The housing joins a hydraulic motor to the propeller shaft of a subsea thruster. From the motor's mounting face, its pilot is 80 mm across and 10 mm long, with four M8 screws on a 103 mm circle. Two bearings, 52 x 15 mm each, end 125 mm away. A spacer between them and the pilot, with 0.2 mm of play, takes their thrust toward the motor. A shaft seal, 47 mm across and 7 mm wide, lies between 137 and 144 mm, and the propeller's 66 mm hub begins at 154 mm. Thrust is 2.6 kN either way and torque 68 N·m. The inside is full of oil slightly above sea pressure, which pushes the seal outward. Three aluminium fins are welded to the outside: all hold the nozzle, and one of them, the pylon, carries the thruster. It works 3,000 m down in sea water. Seven thrusters a vehicle make 84 a year.

The bearings and the motor must share one axis, so I finish both bearing seats and the motor's register in one clamping on a boring mill. They are first turned 1 mm under size, and finished only after the fins are welded on, as the heat would pull finished seats out of true. A lathe won't do for that: the pylon reaches 250 mm past the motor's face, and would swing round the tool. The bar is 6061-T6, which the fins can be welded to.

The body is 124 mm across. That leaves 6.5 mm of metal outside the M8 threads and 7.5 mm inside them. Toward the propeller it tapers over 50 mm to the hub's 66 mm, so that water flows past smoothly.

One 52 mm bore runs from the register to a land 125 mm from the motor's face. The land stops the bearings and takes thrust in one direction. Past it lies the seal's seat. The oil pushes the seal toward the sea, so a groove outside it takes a circlip. At the groove the wall is still over 10 mm thick. Hard anodising and paint keep the sea off.

The part in FreeCAD (millimetres):

```python
"""Thruster housing. z runs from the propeller toward the motor, whose mounting face lies at z = 200."""

import math
import FreeCAD as App
import Part
from FreeCAD import Vector

Z = Vector(0, 0, 1)
PITCH = {3: 0.5, 5: 0.8, 6: 1, 8: 1.25, 10: 1.5, 12: 1.75, 16: 2, 20: 2.5}  # ISO 261 coarse


def taps(points, d, top, depth):
    """Blind tapped holes down from the face at z = top."""
    holes = []
    for x, y in points:
        at = Vector(x, y, top)
        holes.append(Part.makeCylinder(d / 2, depth, at, -Z))
        holes.append(Part.makeCylinder((d - PITCH[d]) / 2, depth + 2 * PITCH[d], at, -Z))
    return holes


def polar(radius, angle):
    return radius * math.cos(math.radians(angle)), radius * math.sin(math.radians(angle))


def circle_of(count, radius, first=0):
    return [polar(radius, first + 360 * k / count) for k in range(count)]


def eased(section, size=0.5):
    """A lathe section, (r, z) anticlockwise, with a lead-in chamfer on each square outer corner."""
    out = []
    for a, b, c in zip(section[-1:] + section[:-1], section, section[1:] + section[:1]):
        u, v = Vector(b[0] - a[0], b[1] - a[1], 0), Vector(c[0] - b[0], c[1] - b[1], 0)
        square = abs(u.dot(v)) < 1e-9 and u.cross(v).z > 0
        if square and b[0] > 0 and min(u.Length, v.Length) > 2.5 * size:
            out += [(b[0] + w.x * size, b[1] + w.y * size) for w in ((-u).normalize(), v.normalize())]
        else:
            out.append(b)
    return out


HUB_R = 33
HOUSING_R, NOSE_Z, MOTOR_Z, PILOT_R, PILOT_L = 62, 50, 200, 40, 10  # ISO 3019-2 flange 80 B4
BEARING_Z = 75
BEARING_R = 26
SEAL_R = 23.5
SEAL_W = 7
SEAL_Z = NOSE_Z + 6  # the oil presses the seal outward, against a circlip
CIRCLIP_R = 24.75
CIRCLIP_GROOVE = (SEAL_Z - 1.85, SEAL_Z)
HOUSING = eased([(SEAL_R, NOSE_Z), (HUB_R, NOSE_Z), (HOUSING_R, 100), (HOUSING_R, MOTOR_Z), (PILOT_R, MOTOR_Z), (PILOT_R, MOTOR_Z - PILOT_L), (BEARING_R, MOTOR_Z - PILOT_L),
                 (BEARING_R, BEARING_Z), (21.5, BEARING_Z), (21.5, SEAL_Z + SEAL_W), (SEAL_R, SEAL_Z + SEAL_W)])
MOTOR_BOLTS = circle_of(4, 51.5, 45)
HOUSING_HOLES = taps(MOTOR_BOLTS, 8, MOTOR_Z, 19)


def lathe_section(points):
    return Part.Face(Part.makePolygon([Vector(r, 0, z) for r, z in points + points[:1]]))


def disc(radius, z0, z1):
    """A cylinder along z."""
    return Part.makeCylinder(radius, z1 - z0, Vector(0, 0, z0))


housing = lathe_section(HOUSING).revolve(Vector(0, 0, 0), Z, 360)
housing = housing.cut(disc(CIRCLIP_R, *CIRCLIP_GROOVE))
for hole in HOUSING_HOLES:
    housing = housing.cut(hole)

result = housing
Part.show(result)
```
